- A heavy freezer door can hang up to 2 mm low at its free end. This part lifts it into line as it closes, so that latch and gasket meet properly.
- Datum: the cabinet's flat front steel, 1 mm thick, and the underside of a correctly hung door. The part sits on that steel below the door, 122 mm from the cabinet's latch edge.
- The shut door's rear face is 30 mm in front of the steel. Its underside is painted sheet.
- Two 3.5 mm tapping screws with 6.6 mm heads hold the part. Their 2.7 mm holes in the steel are 46 mm apart and 6.3 mm below the door's underside.
- Room: 21 mm in height below the door. A door switch begins 35 mm from the part's middle, toward the hinges.
- A correctly hung door must not rub.
- Load: at most 220 N downward, at every closing (a 40 kg door, centred 585 mm from its hinge pins and lifted 1,037 mm from them).
- Room temperature, some condensation, no lubrication.
- Make 3,000 a year.

- **Ramp:** a tongue 34 mm wide reaches 54 mm out, so the door meets it 24 mm before it is shut. The tip lies 2.5 mm below the door's proper height and catches one that hangs 2 mm low. The last 12 mm rise by 1.8 mm and begin the lifting. Under the full 220 N the tongue bends by about 0.6 mm at the top of this slope (acetal, 2,800 MPa), so there it lifts a door that hung 2 mm low by only 0.7 mm. Where the shut door rests, 30 mm out, it bends by only 0.1 mm. On a firm foot, a door that hung 2 mm low then ends about 0.7 mm low (0.6 mm of gap and 0.1 mm of bending).
- **Rest:** under the shut door the tongue is more than 0.5 mm too low to touch, so a well-hung door doesn't rub.
- **Material and process:** injection-moulded acetal, which slides on painted steel without grease.
- **Ribs:** three under the tongue, 14 mm deep at the foot and running out toward the tip. They reach down to the foot's lower edge, as the 3 mm plate alone would bend below the screws. The load grows as the door climbs. With 220 N at the top of the slope, the highest stress is about 25 MPa, 30 mm out (220 N × 12 mm / 105 mm³).
- **Foot:** 56 × 18 × 3 mm, with a screw hole at each side of the tongue. It reaches 12 mm below the screws, and 2.7 mm of the room stay free under it. Two 7 mm high rims stiffen it along its upper and lower edges; the upper one clears the 7 mm screw heads by 0.5 mm.
- **Screws:** the foot tips about its lower edge, 12 mm below the screws, so 220 N at the top of the slope pulls each with about 385 N (220 N × 42 mm / 12 mm / 2). A 12 mm high foot, with its edge only 6 mm below them, would double that to 770 N. A 3.5 mm tapping screw tears out of 1 mm steel at roughly 900 N (0.85 × 1 mm × 3.5 mm × 300 MPa). That is no margin over 770 N, and only 2.3 times 385 N, too little for a load at every closing. So stainless M4 × 8 screws with 7 mm socket heads replace the brief's tapping screws. They are set in thread locker and go into a tapped steel strip behind the cabinet's steel, where each thread holds about 3,800 N (half of π × 4 mm × 3 mm, × 200 MPa).
- **Asked of the cabinet's designer:** the strip, 60 × 12 × 3 mm, with two M4 threads 46 mm apart, glued behind the steel before the cabinet is foamed and taped over against the foam; and 4.5 mm holes in the steel instead of 2.7 mm, in the same places.
- **Draft:** tongue, ribs and rims all narrow away from the foot, so the tool opens in one direction.

The model, in FreeCAD:

```python
"""Door ramp. Lifts the closing door's free end into line.

The cabinet's front steel is z = 0, and z points out of it. y points up from the screws; a correctly hung door's underside lies at y = 6.3.
"""

import FreeCAD as App
import Part
from FreeCAD import Vector

RAMP_W = 56
RAMP_H = 18
RAMP_FOOT = 3
RAMP_SCREWS = [Vector(x, 0, 0) for x in (-23, 23)]


def window(x0, x1, y0, y1, grow=0, z=0):
    """A rectangle by its edges, grown all round."""
    x0, x1, y0, y1 = x0 - grow, x1 + grow, y0 - grow, y1 + grow
    return Part.makePolygon([Vector(x0, y0, z), Vector(x1, y0, z), Vector(x1, y1, z), Vector(x0, y1, z), Vector(x0, y0, z)])


def inside_corner(edge):
    """Whether an edge lies where the foot, the wall and the ribs meet."""
    c = edge.CenterOfMass
    if abs(c.z - RAMP_FOOT) < 0.01:  # around the wall and ribs on the foot
        return abs(c.x) < 17.5 and bottom + 0.1 < c.y < top - 0.1
    if abs(c.z - 42) < 0.01:  # rib tops against the wall
        return abs(c.y - (top - 3.6)) < 0.01 and edge.Length < 2
    return abs(c.x) < 16 and abs(c.y - (top - 3.8)) < 0.01  # rib sides against the wall


top = 6
bottom = top - RAMP_H  # the foot tips about this edge, so it lies well below the screws
ramp = Part.makeBox(RAMP_W, RAMP_H, RAMP_FOOT, Vector(-RAMP_W / 2, bottom, 0))
wall = Part.makeLoft([window(-17, 17, top - 4, top, z=RAMP_FOOT), window(-16.5, 16.5, top - 3.6, top - 0.4, z=42), window(-16.2, 16.2, top - 3.4, top - 2.2, z=54)], True, True)
ramp = ramp.fuse(wall)
for x in (-12, 0, 12):
    rib = Part.makeLoft([window(x - 1.4, x + 1.4, bottom, top - 2, z=RAMP_FOOT), window(x - 0.9, x + 0.9, top - 4.5, top - 2.5, z=42)], True, True)
    ramp = ramp.fuse(rib)
ramp = ramp.removeSplitter()
ramp = ramp.makeFillet(0.8, [e for e in ramp.Edges if inside_corner(e)])

for y in (top - 1, bottom + 1):  # rims stiffen the foot beside the screws
    rim = Part.makeLoft([window(-RAMP_W / 2, RAMP_W / 2, y - 1, y + 1, z=RAMP_FOOT), window(-RAMP_W / 2, RAMP_W / 2, y - 1, y + 1, grow=-0.15, z=10)], True, True)
    ramp = ramp.fuse(rim)
ramp = ramp.removeSplitter()

for place in RAMP_SCREWS:
    ramp = ramp.cut(Part.makeCylinder(4.5 / 2, RAMP_FOOT + 2, place - Vector(0, 0, 1)))  # clears M4

result = ramp
Part.show(result)
```
